- Left half of a robot's forked tray; carries one side of a 600 x 400 mm tote.
- Datum: robot centre; x left, y rearward. The tote is centred at y = 4.
- Supports: two posts with M8 threads at (185, -148) and (192, 133).
- A shelf tongue enters from the front, up to x = 100 and y = 154.
- Tote guides stand on top, with M5 threads at (212, -196), (234, -196), (212, 1), (234, 1), (92, 316) and (92, 338).
- A tote sensor hangs below on M4 threads at (200, 68) and (200, 96), and looks up at (178, 82).
- A rubber safety edge follows the outer rim from below and stands 9 mm outside it. Its clamping bar needs M4 threads.
- Everything must turn within a 425 mm radius.
- Load: 160 N, or 320 N if the tote sits on one side.
- 1,000 a year.

The tine is a flat plate with many holes, so I laser-cut it from 8 mm aluminium. The thickness lets M8 heads sink flush under the tote and gives the M4 threads a good length.

The inner edge is at x = 140, 40 mm clear of the tongue. At the back the tine curves inward to x = 48 to carry the rear guide.

A square rear corner with its safety edge would reach √(256² + 360²) = 442 mm, too far to turn. A 140 mm radius brings this to 386 mm.

With 320 N midway between the posts, 281 mm apart, the moment is 22 N m. Across the guide's screw holes that gives about 25 MPa.

Post and sensor screws are countersunk from above, guide screws from below. Seven M4 threads follow the rim for the clamping bar, and a 10 mm hole lets the sensor see the tote. Four 12 mm holes also lie near the outer edge.

CAD program (FreeCAD, mm):

```python
"""Left tray tine."""

import math
import FreeCAD as App
import Part
from FreeCAD import Vector

TRAY_T, TRAY_HALF, TRAY_FRONT, TRAY_REAR, TRAY_CORNER = 8, 247, -233, 351, 140
TINE_END = 48  # the two tines curve toward each other at the back, and stop short of the middle
EDGE_INSET = 6
EDGE_TAB = (12, 2)
FORK_HALF, FORK_END = 140, 250
POSTS = [(185, -148), (192, 133)]
TOTE, TOTE_Y, TOTE_PLAY = (400, 600, 280), 4, 3  # Euro tote
GUIDE_HOLES = (9, 31)
SIDE_GUIDE_Y, REAR_GUIDE_X = (-196, 1), 92
TOTE_SENSOR, SENSOR_HOLES = (200, 82), [(0, -14), (0, 14)]
TINE_HOLES = [(222, y + v) for y in (-125, 87) for v in (0, 27)]
CLEAR = {3: 3.4, 4: 4.5, 5: 5.5, 6: 6.6, 8: 9, 10: 11}
UP = Vector(0, 0, 1)
DOWN = Vector(0, 0, -1)


def polar(r, angle):
    return r * math.cos(math.radians(angle)), r * math.sin(math.radians(angle))


def drilled(d, depth, places):
    return [Part.makeCylinder(d / 2, depth, Vector(x, y, 0)) for x, y in places]


def countersunk(m, depth, places, z, way=UP):
    """Screw holes with a 90 degree countersink at height z, in the face that looks along way."""
    r, head = CLEAR[m] / 2, 1.12 * m
    sink = head - r
    holes = []
    for x, y in places:
        top = Vector(x, y, z)
        cone = Part.makeCone(head, r, sink, top, way * -1)
        shank = Part.makeCylinder(r, depth - sink, top - way * sink, way * -1)
        holes.append(cone.fuse(shank))
    return holes


def outline(points):
    """A polygon with square corners; a point's third number is its own corner radius."""
    corners = []
    for i, (x, y, r) in enumerate(points):
        p = Vector(x, y, 0)
        before = Vector(*points[i - 1][:2], 0)
        after = Vector(*points[(i + 1) % len(points)][:2], 0)
        u = (before - p).normalize()
        v = (after - p).normalize()
        middle = p + (u + v) * (r * (1 - math.sqrt(0.5)))
        corners.append((p + u * r, middle, p + v * r))
    edges = []
    for i, (start, middle, end) in enumerate(corners):
        edges.append(Part.Arc(start, middle, end).toShape())
        edges.append(Part.LineSegment(end, corners[(i + 1) % len(corners)][0]).toShape())
    return Part.Face(Part.Wire(edges))


GUIDE_X = TOTE[0] / 2 + TOTE_PLAY
REAR_GUIDE_Y = TOTE_Y + TOTE[1] / 2 + TOTE_PLAY
GUIDE_SCREWS = [(GUIDE_X + x, y) for y in SIDE_GUIDE_Y for x in GUIDE_HOLES]
GUIDE_SCREWS += [(REAR_GUIDE_X, REAR_GUIDE_Y + x) for x in GUIDE_HOLES]
SENSOR_SCREWS = [(TOTE_SENSOR[0] + x, TOTE_SENSOR[1] + y) for x, y in SENSOR_HOLES]
BACKING_INSET = EDGE_INSET + EDGE_TAB[0] / 2
BACKING_HOLES = [(TRAY_HALF - BACKING_INSET, y) for y in (-220, -112, -22, 90, 200)] + [(TINE_END + 14, TRAY_REAR - BACKING_INSET)]
BACKING_HOLES += [(TRAY_HALF - TRAY_CORNER + x, TRAY_REAR - TRAY_CORNER + y) for x, y in [polar(TRAY_CORNER - BACKING_INSET, 50)]]

part = outline([
    (FORK_HALF, FORK_END, 40),
    (FORK_HALF, TRAY_FRONT, 20),
    (TRAY_HALF, TRAY_FRONT, 3),
    (TRAY_HALF, TRAY_REAR, TRAY_CORNER),
    (TINE_END, TRAY_REAR, 3),
    (TINE_END, FORK_END, 20),
]).extrude(Vector(0, 0, TRAY_T))

holes = countersunk(8, TRAY_T, POSTS, TRAY_T)
holes += countersunk(4, TRAY_T, SENSOR_SCREWS, TRAY_T)
holes += countersunk(5, TRAY_T, GUIDE_SCREWS, 0, DOWN)
holes += drilled(4, TRAY_T, BACKING_HOLES)
holes += drilled(12, TRAY_T, TINE_HOLES)
holes += drilled(10, TRAY_T, [(TOTE_SENSOR[0] - 22, TOTE_SENSOR[1])])  # the sensor looks through

result = part.cut(holes).removeSplitter()
Part.show(result)
```
